An angle detector has to sit square and central over the end of a turning shaft in a hip drive. This part holds it.

- Datum: shaft axis and the ends of three M4 standoffs, which stand at radius 40, at 60, 180 and 300 degrees.
- Below the standoffs' ends, a pulley turns 2.3 mm away.
- Detector: 22 mm body, 9 mm high, with a 12 mm centring ring that reaches 2 mm back toward the shaft. Two M2 screws at (0, ±14.5).
- The shaft's 9 mm nose runs inside that ring; its length will be set to suit this part.
- Case wall: 14.6 mm beyond the standoffs' ends.
- Load: the 7 g detector and an occasional tug on its lead. Half a degree of reading error is the limit.
- 200 a year.

With hardly any load, what counts is where the detector sits. The bracket is a flat star, laser-cut from 2.28 mm 5052. Flat sheet lies square on three standoffs without any fitting, and with the 9 mm detector the stack is 11.3 mm high in the 14.6 available.

A 12.02 mm centre hole takes the detector's ring, so the ring and not the small screws centres it. The three foot holes are 4.1 mm, only 0.1 over the M4 screws, to keep the whole bracket close to the shaft's axis. A laser holds only about 0.1 mm, too coarse for these fits, so it cuts these four holes 0.5 mm small, and they are then milled or reamed to size in one clamping. The model shows the finished sizes.

The hub is 36 mm across, which leaves 2.5 mm of metal outside the M2 threads. The sheet gives those threads more than five pitches. Arms 12 mm wide run to the feet, and the space between them stays open.

The model, in build123d:

```python
"""Hip bracket."""

from math import cos, radians, sin
from build123d import *

thin_plate = 2.28
slip = 0.02


def polar(r, angle, x=0, y=0):
    return x + r * cos(radians(angle)), y + r * sin(radians(angle))


def bolt_circle(d, count, first=0):
    return [polar(d / 2, first + 360 * k / count) for k in range(count)]


pillars = bolt_circle(80, 3, 60)
encoder_bolts = [(0, 14.5), (0, -14.5)]
encoder_pilot = 12


def spider(feet, d):
    with BuildSketch() as sketch:
        Circle(18)
        for foot in feet:
            SlotCenterPoint((foot[0] / 2, foot[1] / 2), foot, 12)
        with Locations(*feet):
            Circle((d + 0.1) / 2, mode=Mode.SUBTRACT)
        with Locations(*encoder_bolts):
            Circle(1, mode=Mode.SUBTRACT)  # M2
        Circle((encoder_pilot + slip) / 2, mode=Mode.SUBTRACT)
    return sketch.sketch


with BuildPart() as part:
    extrude(spider(pillars, 4), thin_plate)

result = part.part
```
